A gas spring should open slowly and close easily. The piston has a small metering groove for opening, and this ring works as the valve that opens a wider path for closing.

It lives on a hub 9 mm across and 2.1 mm long, in a 13 mm bore. At one end of the hub is the piston's rim, whose flat face is unbroken out to 6.17 mm radius; flats beyond that pass gas. At the other end is a washer with four notches, 2 mm wide, open from the hub outward. As the rod moves out, friction on the bore must carry the ring against the rim and seal there. As it moves in, the ring must shift to the washer, and gas must flow between ring and hub. Allow at least 0.5 mm of shift.

It runs in oil and nitrogen from -20 to +80 °C, for 20,000 cycles. 100,000 a year.

The ring has to grip the bore and seal on a flat face, in oil, so it is NBR, compression moulded with the parting at mid-thickness.

It is 13.5 mm outside, so the bore squeezes it by 0.25 mm a side and supplies the friction that moves it. At 1.5 mm thick it can shift 0.6 mm on the hub.

The 10.6 mm bore leaves a channel round the hub. Five inner teeth, 2 mm wide, keep the ring from sagging onto the hub and closing that channel. They reach in to 9.8 mm as moulded, and still clear the hub by about 0.15 mm when the ring is squeezed. With five teeth against four notches, only one notch can be fully covered at a time.

The outer edges have a 0.6 mm radius. The flat face therefore ends at 6.15 mm radius, inside the unbroken part of the rim, so the flats can't leak when the ring seals.

CAD program (FreeCAD, mm):

```python
"""Piston ring. The teeth keep it off the hub; gas passes between them when the rod goes in."""

import FreeCAD as App
import Part
from FreeCAD import Vector

HUB_D = 9
RING_D, RING_BORE, RING_T, RING_R, RING_PLAY = 13.5, 10.6, 1.5, 0.6, 0.4  # as moulded: the bore closes it by 0.25 a side
TEETH, TOOTH_W = 5, 2

tooth = Part.makeBox(RING_T, TOOTH_W, RING_T, Vector(RING_BORE / 2 - RING_T / 2, -TOOTH_W / 2, 0))
teeth = [
    tooth.rotated(Vector(0, 0, 0), Vector(0, 0, 1), 180 / TEETH + i * 360 / TEETH)
    for i in range(TEETH)
]
hub = Part.makeCylinder(HUB_D / 2 + RING_PLAY, RING_T)

ring = Part.makeCylinder(RING_D / 2, RING_T).cut(Part.makeCylinder(RING_BORE / 2, RING_T))
ring = ring.multiFuse(teeth).cut(hub).removeSplitter()
rims = [
    e for e in ring.Edges
    if isinstance(e.Curve, Part.Circle) and abs(e.Curve.Radius - RING_D / 2) < 1e-6
]
ring = ring.makeFillet(RING_R, rims)

result = ring
Part.show(result)
```
